This is the first bone of three fingers in a prosthetic hand, 600 a year, visible and worn daily. From the knuckle axis (x along the finger, z out of its back) it turns 90° on a 9.3 mm wide knuckle with a 3 mm axle 13.6 mm long, and at x 38 mm it carries a 6.4 mm wide fingertip tongue on a 2.5 mm axle 11 mm long; neighbouring fingers stand 17.5 mm away. A 2 mm drive pin, 8 mm long, pulls at (5.7, −7.2) with 475 N in the open and 270 N in the closed finger through a 2 mm thick link, but must slip 6 mm forward when knocked shut, against a 3.5 mm spring 14 mm long; a 1.2 mm thick steel link passes lengthwise from above the knuckle to below the far joint. It also bears 44 N sideways there and a 38 N bag.

The outside is curved all over and both ends are forks. Investment casting in A356 gives that shape directly at 600 a year; bores, channel and pocket are milled, and the link is painted.

- **Width:** 16.6 mm at the knuckle leaves 0.9 mm to the next finger.
- **Forks:** slots of 9.6 and 6.8 mm leave cheeks about 2 mm thick under the axle screws. The wide knuckle fork takes the side load's 44 × 38 ≈ 1,700 N mm.
- **Drive slot:** 2.2 mm high and running forward from the pin. The closed finger's pull goes across it, so the keel below is about 2.5 mm thick at the pin and deeper toward the front.
- **Channel:** one 2.5 mm wide cut passes both links.
- **Spring:** a 3.8 mm bore ends where only the channel goes on, leaving a ledge each side as the spring's seat.

A pocket in the back takes out weight and is closed by an inset.

CAD program (CadQuery, mm):

```python
"""Finger link."""

import math
import cadquery as cq


def sin(degrees):
    return math.sin(math.radians(degrees))


def cos(degrees):
    return math.cos(math.radians(degrees))


def polar(radius, degrees):
    return radius * cos(degrees), radius * sin(degrees)


LONG = 38
DRIVE_PIN = polar(9.2, -52)
FOLD = 6  # slot in which the drive pin rides when the finger is pushed shut
EYE_R = 2.1
PIN = 2
KNUCKLE_AXLE, MIDDLE_AXLE = (3, 13.6, 2), (2.5, 11, 1.6)  # diameter, length, thread
AXLES = KNUCKLE_AXLE, MIDDLE_AXLE
TONGUE_W, KEEL_W, CHANNEL_W = 6.4, 8, 2.5
RETURN_SPRING = dict(wire=0.4, outer=3.5, active_coils=15, free_length=20.5, fitted_length=14)  # seats on a ledge each side of the channel
SPRING_FROM = DRIVE_PIN[0] + EYE_R - 0.2  # the eye of the clevis link nests in its end coil
SPRING_BORE, SPRING_FLOOR = RETURN_SPRING["outer"] + 0.3, SPRING_FROM + RETURN_SPRING["fitted_length"]
LINK_ROWS = [(-10, 5.6, -1.2, 1.2), (-9, 6.8, -4.5, 4.5), (-7, 7.6, -7.2, 7.2), (-4, 8.1, -9.1, 9.3), (0, 8.3, -9.8, 10.1),
             (5, 8.2, -8.6, 10.5), (8, 7.9, -7.4, 10.3), (11, 7.3, -6.4, 9.1), (20, 6.8, -4.9, 7.6), (28, 6.5, -4.5, 6.1)]  # x, half width, z0, z1
FORK_ROWS = [(-2, 6.7, -4.4, 4.6), (0, 6.7, -4.2, 4.2), (3, 6.2, -3, 3), (4.2, 5.4, -0.8, 0.8)]  # from the middle joint
KNUCKLE_ROOM = [(-12, -12, 0), (5.4, -12, 0), (2.1, -6.3, 0), (2.8, -4.4, 0), (5.6, -2, 0), (8.6, 1, 0), (0, 0, 8.6), (-3.8, 7.8, 0), (-3.8, 12, 0), (-12, 12, 0)]
TONGUE_ROOM = [(-9.2, -9, 0), (6, -9, 0), (6, 7, 0), (-3.2, 7, 0), (-3.2, 1.8, 0), (-9.2, 1.8, 0)]
KEEL = [(1, -10.1, 0), (11, -7.8, 4), (21.5, -7.3, 2.2), (25, -3, 0), (1, -3, 0)]  # its strap under the slot carries the closed finger's drive pin
CHANNEL = [(0, -12, 0), (34, -12, 0), (34, 0.3, 0), (4, 6.6, 0), (0, 6.6, 0)]  # for cross link and clevis link
LINK_POCKET, POCKET_FLOOR = [(15.2, 0, 3.6), (24.3, 0, 3.6)], -3  # lightens the link under its inset
CAST_R = 0.6  # inside corners of a finger link
INSET_FROM, INSET_TO, INSET_W, INSET_FLOOR, INSET_SLOPE, INSET_FLARE = 10.5, 29, 9.4, 5.9, 10, 4.5
KNUCKLE_W = 9


def profile(workplane, circles):
    """The outline of a string drawn round the circles."""
    tangents = []
    for (u0, v0, r0), (u1, v1, r1) in zip(circles, circles[1:] + circles[:1]):
        turn = math.degrees(math.atan2(v1 - v0, u1 - u0) - math.acos((r0 - r1) / math.hypot(u1 - u0, v1 - v0)))
        u, v = polar(1, turn)
        tangents.append(((u0 + u * r0, v0 + v * r0), (u1 + u * r1, v1 + v * r1)))
    string = workplane.moveTo(*tangents[0][0])
    for (_, b), (c, _) in zip(tangents, tangents[1:] + tangents[:1]):
        string = string.lineTo(*b)
        if math.dist(b, c) > 1e-6:
            string = string.tangentArcPoint(c, relative=False)
    return string.close()


def rounded(workplane, length, width, radius):
    u, v = length / 2 - radius, width / 2 - radius
    return profile(workplane, [(-u, -v, radius), (u, -v, radius), (u, v, radius), (-u, v, radius)])


def across(circles, width):
    """A profile drawn in x and z, extruded to both sides."""
    return profile(cq.Workplane("XZ", origin=(0, width / 2, 0)), circles).extrude(width)


def faired(rows, count):
    """Rows at even steps, on curves that pass through the given ones and never overshoot them."""
    steps = [math.hypot(b[0] - a[0], max(abs(v - u) for u, v in zip(a[1:], b[1:]))) for a, b in zip(rows, rows[1:])]
    rates = [[(v - u) / h for u, v in zip(a, b)] for a, b, h in zip(rows, rows[1:], steps)]
    slopes = [rates[0], *([2 * p * q / (p + q) if p * q > 0 else 0 for p, q in zip(a, b)] for a, b in zip(rates, rates[1:])), rates[-1]]
    out = []
    for i in range(count):
        s, k = i * sum(steps) / (count - 1), 0
        while k < len(steps) - 1 and s > steps[k]:
            s, k = s - steps[k], k + 1
        t, h = s / steps[k], steps[k]
        out.append([(1 + 2 * t) * (1 - t) ** 2 * a + t * (1 - t) ** 2 * h * p + t * t * (3 - 2 * t) * b + t * t * (t - 1) * h * q
                    for a, b, p, q in zip(rows[k], rows[k + 1], slopes[k], slopes[k + 1])])
    return out


def outline(x, half, z0, z1, n=3.5, points=24):
    """Points round a row."""
    ring = []
    for k in range(points):
        turn = 360 * (k + 0.5) / points - 90
        r = (abs(cos(turn)) ** n + abs(sin(turn)) ** n) ** (-1 / n)
        ring.append(cq.Vector(x, half * r * cos(turn), (z0 + z1 + (z1 - z0) * r * sin(turn)) / 2))
    return ring


def closed(ring):
    return cq.Wire.assembleEdges([cq.Edge.makeSpline(ring, periodic=True, parameters=list(range(len(ring) + 1)))])


def digit(rows):
    """A smooth solid along x through the rows."""
    return cq.Workplane(obj=cq.Solid.makeLoft([closed(outline(*row)) for row in faired(rows, 26)]))


def inset_edge(gap=0, lift=0):
    plane = cq.Plane(
        origin=((INSET_FROM + INSET_TO) / 2, 0, INSET_FLOOR + lift),
        xDir=(cos(INSET_SLOPE), 0, -sin(INSET_SLOPE)),
        normal=(sin(INSET_SLOPE), 0, cos(INSET_SLOPE)),
    )
    return rounded(cq.Workplane(plane), INSET_TO - INSET_FROM + 2 * gap, INSET_W + 2 * gap, 3.4 + gap).val()


def link_rooms(length):
    """The fork for the knuckle, the fork for the end link and the dish of the inset."""
    knuckle = across(KNUCKLE_ROOM, KNUCKLE_W + 0.6).edges("not |Y").fillet(CAST_R)
    tongue = across(TONGUE_ROOM, TONGUE_W + 0.4).edges("not |Y").fillet(CAST_R).translate((length, 0, 0))
    dish = (
        cq.Workplane(obj=cq.Solid.makeLoft([inset_edge(0.3), inset_edge(INSET_FLARE, 4)]))
        .faces(cq.selectors.NearestToPointSelector(((INSET_FROM + INSET_TO) / 2, 0, INSET_FLOOR)))
        .edges()
        .fillet(CAST_R)
    )
    return knuckle, tongue, dish


def link_outside(length):
    x, z = DRIVE_PIN
    link = digit(LINK_ROWS + [(length + dx, *rest) for dx, *rest in FORK_ROWS])
    for y in (KEEL_W / 2, -KEEL_W / 2 - 6):
        link = link.cut(cq.Workplane("XY", origin=(3, y, -12)).box(11, 6, 6.6, centered=False))
    return (
        link.union(across(KEEL, KEEL_W))
        .cut(across([(x + 0.1, z, PIN / 2 + 0.1), (x + FOLD, z, PIN / 2 + 0.1)], 20))
    )


def link_casting(length):
    link = link_outside(length)
    for room in link_rooms(length):
        link = link.cut(room)
    return link


length = LONG

link = (
    link_casting(length)
    .cut(across(CHANNEL, CHANNEL_W))
    .cut(profile(cq.Workplane("XY", origin=(0, 0, POCKET_FLOOR)), LINK_POCKET).extrude(12 - POCKET_FLOOR))
    .cut(cq.Workplane("YZ", origin=(0, 0, DRIVE_PIN[1])).circle(SPRING_BORE / 2).extrude(SPRING_FLOOR))
)
for station, (diameter, span, screw) in zip((0, length), AXLES):
    link = link.cut(cq.Workplane("XZ", origin=(station, 15, 0)).circle(diameter / 2).extrude(30))
    for side in (1, -1):
        link = link.cut(
            cq.Workplane("XZ", origin=(station, side * span / 2, 0)).circle((2 * screw + 0.3) / 2).extrude(-3 * side)
        )

result = link
```
